One end of an air-driven rack needs its own piston, fitted after the rack is already in its 16 mm bore. The rack, 15.92 mm in diameter, guides itself and has a flat end with an M5 thread 9.5 mm deep on its axis; that end face is the datum.

The piston's outer face must stand 7.2 mm from the datum, since it sets the end of the stroke against a soft stop 5 mm across on the axis. Its seal has to stay at least 2 mm outside the datum, clear of an opening in the bore. Air at up to 0.8 MPa pushes on it with 160 N, and only the outer face can be reached in assembly. 300 a year, running for years without service.

Both the air and the end stop push this piston towards the rack, so its flat shoulder takes the load and the thread only has to keep it there. An M5 stud, 8 mm long and in one piece with the piston, is ample. Threadlocker keeps it from working loose under the stop's blows. A relief of 3.8 mm over its first 2 mm lets the shoulder seat fully.

It is turned in one chucking from 42CrMo4, so stud and seal groove share an axis. The outside is 15.8 mm, looser than the rack, which leaves the guiding to the rack. The groove is 2.6 mm wide with a 12.6 mm floor: a 2 mm O-ring is squeezed to 1.7 mm. It starts 2.4 mm from the shoulder.

Two blind 2 mm holes in the outer face, 9 mm apart, take a pin spanner. They lie inside the groove's floor and outside the patch that the stop strikes.

The part in build123d (millimetres):

```python
"""Wrist piston. Its outer face lies on z = 0; the shoulder, which seats on the rack's end face (the datum), is at z = 7.2, and the stud points along +z."""

import functools
from math import radians, tan
from build123d import *

X, Y, Z = Vector(1, 0, 0), Vector(0, 1, 0), Vector(0, 0, 1)
BOTH = (1, -1)
CUT = Mode.SUBTRACT
PORT, MAIN_PORT = 9.728, 13.157  # Rp1/8 and Rp1/4, for sealant-coated taper fittings
PITCH = {3: 0.5, 4: 0.7, 5: 0.8, 6: 1, 8: 1.25, 10: 1.5, PORT: 0.907, MAIN_PORT: 1.337, 14: 1.5, 16: 1.5, 22: 1.5, 25: 1.5, 27: 1, 30: 1.5}
LEAD_IN = 0.5
SMALL_GROOVE = (12.6, 2.6)
SMALL_BORE = 16
RACK_L = 51.4
RACK_BAR_L = 37
RACK_SEAL = 22.2
WRIST_PISTON_L = (RACK_L - RACK_BAR_L) / 2
STUD_L = 8


def on(at, along=Z, across=None):
    """The place whose z points along and whose x points across."""
    along = Vector(along)
    return Plane(Vector(at), x_dir=across or (Y if abs(along.X) > 0.9 else X), z_dir=along).location


def outline(corners):
    """A face through corners (u, v) or (u, v, radius)."""
    turn = sum(a[0] * b[1] - b[0] * a[1] for a, b in zip(corners, corners[1:] + corners[:1]))
    face = Face(Wire.make_polygon([c[:2] for c in (corners if turn > 0 else corners[::-1])]))
    for u, v, r in (c for c in corners if len(c) == 3 and c[2]):
        face = face.fillet_2d(r, [face.vertices().sort_by_distance((u, v, 0))[0]])
    return face


def turned(profile, mode=Mode.ADD):
    """Revolves a profile of (diameter, z) about z."""
    revolve(Plane.XZ * outline([(d / 2, *rest) for d, *rest in profile]), Axis.Z, mode=mode)


def groove(d, z, size):
    """The profile points of a seal groove at z in the diameter d."""
    floor, width = size
    return [(d, z - width / 2), (floor, z - width / 2), (floor, z + width / 2), (d, z + width / 2)]


def drill(p, points, along, d, depth, through=False, tap=False, pitch=None, core=None, fit=False, flat=False, head=None):
    """Holes, kept in the piece's hole table. tap: a thread; fit: H7 with a lead-in; flat: a flat floor; head: a counterbore (diameter, depth)."""
    if not hasattr(p, "holes"):
        p.blank, p.holes = p.part, []
    pitch = (pitch or PITCH[d]) if tap else None
    pilot = round(d - pitch + 0.001, 1) if tap else d
    core = depth if through or not tap else core or depth + 2 * pitch
    mouth = [(head[0], 0), head, (d, head[1])] if head else [(d + 2 * LEAD_IN, 0), (d, LEAD_IN)] if fit else [(d, 0)]
    floor = [(pilot, depth), (pilot, core)] if core > depth else []
    point = 0 if through or flat or fit else pilot / 2 / tan(radians(70))
    with BuildPart(mode=Mode.PRIVATE) as tool:
        turned([(0, -0.3), (mouth[0][0], -0.3), *mouth, (d, depth), *floor, (0, core + point)])
    add([on(at, along) * tool.part for at in points], mode=CUT)
    p.holes += [dict(at=tuple(Vector(at)), along=tuple(along), d=d, depth=depth, through=through, pitch=pitch, pilot=pilot, core=core, fit=fit, flat=flat, head=head) for at in points]


def piece(make):
    """Builds a piece once, and keeps its blank before drilling and its hole table."""

    @functools.cache
    @functools.wraps(make)
    def built(*args):
        p = make(*args)
        part = p.part
        HOLE_TABLES[make.__name__, args] = getattr(p, "blank", part), getattr(p, "holes", [])
        return part

    return built


HOLE_TABLES = {}


@piece
def make_wrist_piston():
    d, face, tip = SMALL_BORE - 0.2, WRIST_PISTON_L, WRIST_PISTON_L + STUD_L
    with BuildPart() as p:
        turned([(0, 0), (d - 1, 0), (d, LEAD_IN), *groove(d, RACK_L / 2 - RACK_SEAL, SMALL_GROOVE), (d, face - LEAD_IN), (d - 1, face), (3.8, face), (3.8, face + 2), (5, face + 2),
                (5, tip - 0.6), (3.8, tip), (0, tip)])
        drill(p, [(0, s * 4.5, 0) for s in BOTH], Z, 2, 2.5)  # for a pin spanner
    return p


result = make_wrist_piston()
```
